Third in a train of four reductions, this gear shares the highest tooth force with the servo's output. It turns on a fixed, hardened pin of 1.0 mm, between another gear's end face (height 0) and a fixed collar at 6.05 mm.

Its driver is a glass-filled nylon pinion: ten teeth, module 0.3, 25°, shift +0.3, centre distance 6.0 mm, teeth up to 2.45 mm. The reduction is 30:10. It drives a glass-filled output wheel with 23 teeth, module 0.4, 25°, shift −0.3, again at 6.0 mm, between 2.5 and 5.9 mm. The reduction is 23:7, and the two wheels overlap. The driver's own wheel, 10.1 mm across, overlaps this gear from below, with its top at −0.3 mm.

When the car's wheels jam, the motor stalls and this gear must pass on 52 N·mm, often. Otherwise it passes a third of that, at up to 340 rpm in both directions, greased. Make 200,000 a year.

Seven teeth have to pass 52 N·mm on a 1.4 mm pitch radius, which is 37 N. I estimate 87 MPa in their roots. Plain nylon would yield at half of that, and glass-filled nylon would have little left for repeated stalls. Zinc holds about 220 MPa, and normal work brings only about 29. Hot-chamber die casting forms the teeth finished, so it costs far less than cutting them in steel.

The 30-tooth wheel has a 2.1 mm face and stays 0.35 mm under the output wheel. The pinion reaches to a total height of 5.95 mm and ends as the upper thrust face, with 0.05 mm of float at each end. Its shift of +0.3 broadens the roots, and 0.5 mm of zinc remains between them and the 1.03 mm bore.

The pinion's upper end is chamfered to enter the output wheel. One gate lies in a well 0.3 mm deep, so the sprue breaks off below the running face.

The part in build123d (millimetres):

```python
"""Top gear. Origin: the middle of its underside, which runs 0.05 mm above the end face below it (height 0)."""

import math
from collections import namedtuple
from build123d import *

UPPER_SEAM = 15.7
LEAD_IN, SMALL_LEAD_IN = 0.3, 0.12
STEP_H = 0.5
Stage = namedtuple("Stage", "module pinion wheel angle shift short face")  # shift: + on the pinion, - on the wheel; short: off the pinion's tips, in modules
STAGES = [
    Stage(0.2, 9, 47, 20, 0.45, 0.08, 0.8),
    Stage(0.25, 9, 39, 25, 0.35, 0.11, 1.1),  # the larger pressure angle gives broader roots
    Stage(0.3, 10, 30, 25, 0.3, 0.05, 2.1),
    Stage(0.4, 7, 23, 25, 0.3, 0.12, 3.4),
]
BACKLASH, TIP_ROOM, ROOT_RISE = 0.1, 0.25, 0.2  # in modules; a wheel's root round rises this far past the pinion's tips
RUN_PLAY = 0.03
END_FLOAT, WHEEL_GAP = 0.05, 0.35  # at each thrust face, and between wheels that overlap
GATE_R = 2.9
GATE_D = 0.7
WELL_D, WELL_H, STUB_ROOM = 1.6, 0.3, 0.08  # each gate lies in a well in the wheel's underside
DECK_TOP = UPPER_SEAM + STEP_H
PIN_D = 1.0
PIN_COLLAR_H = 0.15
BOTTOM_GEAR_Z = DECK_TOP + PIN_COLLAR_H + END_FLOAT
CENTRE_GEAR_Z = BOTTOM_GEAR_Z + STAGES[0].face + WHEEL_GAP
TOP_GEAR_Z = CENTRE_GEAR_Z + STAGES[1].face + WHEEL_GAP
THRUST_Z = 25.0  # of the collar over the top gear
BORE_LEAD_IN = 0.1
UP = (Align.CENTER, Align.CENTER, Align.MIN)


def polar(radius, degrees):
    return radius * math.cos(math.radians(degrees)), radius * math.sin(math.radians(degrees))


def top_edges(part):
    return part.edges().group_by(Axis.Z)[-1]


def lead_in(d, size, opens):
    """The chamfer at the mouth of a hole that opens upward (1) or downward (-1)."""
    Cone(d / 2 + size, d / 2, size, rotation=(90 + 90 * opens, 0, 0), align=UP, mode=Mode.SUBTRACT)


def tip_radii(stage):
    """Of the pinion and of the wheel."""
    return stage.module * (stage.pinion / 2 + 1 + stage.shift - stage.short), stage.module * (stage.wheel / 2 + 1 - stage.shift)


def teeth(stage, wheel):
    """The involute outline of a stage's wheel or pinion, with round roots and a tooth on +X."""
    m, angle = stage.module, math.radians(stage.angle)
    count, shift = (stage.wheel, -stage.shift) if wheel else (stage.pinion, stage.shift)
    tip, mate = tip_radii(stage)[::-1] if wheel else tip_radii(stage)
    root = m * ((stage.pinion + stage.wheel) / 2 - TIP_ROOM) - mate
    foot = root + m * (TIP_ROOM + (ROOT_RISE if wheel else 0))
    base = m * count / 2 * math.cos(angle)
    thickness = m * (math.pi / 2 + 2 * shift * math.tan(angle) - BACKLASH / 2)

    def half(radius):
        roll = math.acos(min(base / radius, 1))
        return math.degrees(thickness / (m * count) + math.tan(angle) - angle - math.tan(roll) + roll)

    radii, step = [foot + (tip - foot) * k / 4 for k in range(5)], 360 / count
    with BuildSketch() as outline:
        with BuildLine():
            for middle in (k * step for k in range(count)):
                Spline(*(polar(r, middle - half(r)) for r in radii))
                ThreePointArc(*(polar(tip, middle + k * half(tip)) for k in (-1, 0, 1)))
                Spline(*(polar(r, middle + half(r)) for r in reversed(radii)))
                ThreePointArc(polar(foot, middle + half(foot)), polar(root, middle + step / 2), polar(foot, middle + step - half(foot)))
        make_face()
    return outline.sketch


def pinion_teeth(stage, height):
    """Chamfered at the upper end, which slides into mesh."""
    with BuildPart() as pinion:
        Cylinder(tip_radii(stage)[0] + SMALL_LEAD_IN, height, align=UP)
        chamfer(top_edges(pinion), LEAD_IN + SMALL_LEAD_IN)
        extrude(teeth(stage, wheel=False), height, mode=Mode.INTERSECT)
    return pinion.part


def well_depth(stage):
    return min(WELL_H, stage.face / 4)


def gate_wells(stage, count):
    """They keep the gates' stubs, drawn at their longest, off the wheel below."""
    with PolarLocations(GATE_R, count):
        Cone(WELL_D / 2, WELL_D / 2 - SMALL_LEAD_IN, well_depth(stage), align=UP, mode=Mode.SUBTRACT)
        with Locations((0, 0, STUB_ROOM)):
            Cylinder(GATE_D / 2, well_depth(stage), align=UP)


stage = 2
height = THRUST_Z - END_FLOAT - TOP_GEAR_Z
axle = PIN_D
gates = 1

with BuildPart() as gear:
    extrude(teeth(STAGES[stage], wheel=True), STAGES[stage].face)
    add(pinion_teeth(STAGES[stage + 1], height))
    Cylinder((axle + RUN_PLAY) / 2, height, align=UP, mode=Mode.SUBTRACT)
    lead_in(axle + RUN_PLAY, BORE_LEAD_IN, -1)
    gate_wells(STAGES[stage], gates)

result = gear.part
```
